Two adults, 200 kg together, sit on this padding without feeling the board beneath. It fits over a flat wooden lid base of 1,112 x 422 mm, 27 mm thick, and must also soften that base's edges. Over it go 3 mm of wadding and a 1 mm cover, whose outside is 1,140 x 450 mm in plan and whose sides are 73 mm high from the lid's underside. Five cross seams, at 0, ±190 and ±380 mm from the middle, are pulled down into the padding. Their allowances, two plies of 1 mm face to face, hang down to 60 mm above the lid's underside. The finished top should look softly crowned. It has to recover after years of daily use indoors; 20,000 are needed annually.

Crown, furrows and a soft edge in one piece point to moulding: a weighed charge of polyurethane foam rises in a shut mould, at 35 kg/m³ for a seat that must recover. Over the board it is 51 mm thick at the fullest part of a field and 41 mm toward the edges. Five furrows follow the seams, about 6 mm deep at the middle, so the cover's face can be drawn down there without crushing the foam first. The seams' allowances hang lower still: at the middle they reach 13 mm into the foam below the furrow. So each seam has a slit right across the foam, down to 60 mm above the lid's underside, drawn 2 mm wide, as the two plies hold it open. It is cut with a knife once the wadding is on, through both at once; the wadding's designer is asked for the same slit through its 3 mm. Under the slits 32 mm of foam stays whole over the board. A skirt 10 mm thick, and 6.7 mm at the corners, runs down round the wood, so neither the board's edge nor the rails can be felt through the side. The upper shoulder is rounded 14 mm, which leaves room for the cover's seam, and the lower lip 9 mm. The inside is a plain flat-bottomed recess that drops over the wood and is glued. At about 0.5 m² it weighs some 0.8 kg.

CAD program (FreeCAD, mm):

```python
"""Seat foam."""

import math

import FreeCAD as App
import Part
from FreeCAD import Vector

LID_L = 1140
LID_W = 450
BORDER_H, LID_CORNER, SHOULDER_R, LIP_R = 73, 22, 15, 13
FIELD = 190  # seam to seam
SEAMS = [k * FIELD for k in range(-2, 3)]  # the cover's cross seams, from the middle
PAD_SHOULDER = 18
WELT_END = 60  # the seams' allowances hang down to here
COVER = 1
WADDING = 3
CROWN_Y = (0, 10, 60, 145, 185, LID_W / 2 - SHOULDER_R)
ON_SEAM, BY_SEAM, NEAR_SEAM = (4, 6, 9, 7, 3, -2.5), (6, 8, 11, 9, 5, -0.5), (11, 11, 11, 9, 5, -0.5)
FULL, BY_END, ON_END = (11, 11, 11, 10, 6, -0.5), (5, 5, 6, 5, 3, -0.5), (-0.5, -0.5, -0.5, -0.5, -0.5, -2)
PAD_FURROW = 7
LID_RAIL_T = 18
BOARD = 9
SKIRT = 10
LID_FRAME_L, LID_FRAME_W = (size - 2 * (COVER + WADDING + SKIRT) for size in (LID_L, LID_W))
CROWN_STEPS = 24  # lofted sections along a field


def bezier(poles):
    curve = Part.BezierCurve()
    curve.setPoles(poles)
    return curve.toShape()


def crown_section(x, heights):
    """A closed section across the pad, with both halves of the crown on top."""
    back = [Vector(x, y, z) for y, z in zip(CROWN_Y, heights)]
    front = [Vector(x, -y, z) for y, z in zip(CROWN_Y, heights)][::-1]
    back_foot = Vector(x, CROWN_Y[-1], BORDER_H / 2)
    front_foot = Vector(x, -CROWN_Y[-1], BORDER_H / 2)
    return Part.Wire(
        [
            bezier(front),
            bezier(back),
            Part.LineSegment(back[-1], back_foot).toShape(),
            Part.LineSegment(back_foot, front_foot).toShape(),
            Part.LineSegment(front_foot, front[0]).toShape(),
        ]
    )


def crown(start, furrow, inset):
    """A field under its face, pulled down at the middle of each seam."""
    half = {0: ON_SEAM, furrow: BY_SEAM, 30: NEAR_SEAM, FIELD / 2: FULL}
    middle = half | {FIELD - x: row for x, row in reversed(half.items())}
    end = half | {FIELD - 65: FULL, FIELD - 40: BY_END, FIELD - SHOULDER_R: ON_END}
    rows = end if start == SEAMS[-1] else middle
    degree = len(rows) - 1

    sections = []
    for step in range(CROWN_STEPS + 1):
        u = step / CROWN_STEPS
        blend = [math.comb(degree, i) * u**i * (1 - u) ** (degree - i) for i in range(degree + 1)]
        x = start + sum(b * row_x for b, row_x in zip(blend, rows))
        heights = [BORDER_H - inset + sum(b * z for b, z in zip(blend, column)) for column in zip(*rows.values())]
        sections.append(crown_section(x, heights))
    return Part.makeLoft(sections, True, False, False, 8)


def lid_block(inset):
    """The padded lid under its crown, inset under the cover's face."""
    length, width = LID_L - 2 * inset, LID_W - 2 * inset
    block = Part.makeBox(length, width, BORDER_H - 2 * inset, Vector(-length / 2, -width / 2, inset))
    uprights = [e for e in block.Edges if e.BoundBox.ZLength > 1]
    block = block.makeFillet(LID_CORNER - inset, uprights)
    top = max(block.Faces, key=lambda f: f.CenterOfMass.z)
    block = block.makeFillet(PAD_SHOULDER - inset, top.Edges)
    bottom = min(block.Faces, key=lambda f: f.CenterOfMass.z)
    return block.makeFillet(LIP_R - inset, bottom.Edges)


def lid_pad(inset):
    """The padded lid with its six fields."""
    fields = [crown(start, PAD_FURROW, inset) for start in SEAMS[2:]]
    pad = fields[0].multiFuse(fields[1:])
    pad = pad.fuse(pad.mirror(Vector(0, 0, 0), Vector(1, 0, 0)))
    return pad.fuse(lid_block(inset))


inset = COVER + WADDING

frame = Part.makeBox(
    LID_FRAME_L, LID_FRAME_W, COVER + LID_RAIL_T + BOARD, Vector(-LID_FRAME_L / 2, -LID_FRAME_W / 2, 0)
)
# Knife slits, as the two plies of each seam's allowances hold them open
slits = [Part.makeBox(2 * COVER, LID_W, BORDER_H, Vector(x - COVER, -LID_W / 2, WELT_END)) for x in SEAMS]

padding = lid_pad(inset).cut(frame).cut(slits).removeSplitter()

result = padding
Part.show(result)
```
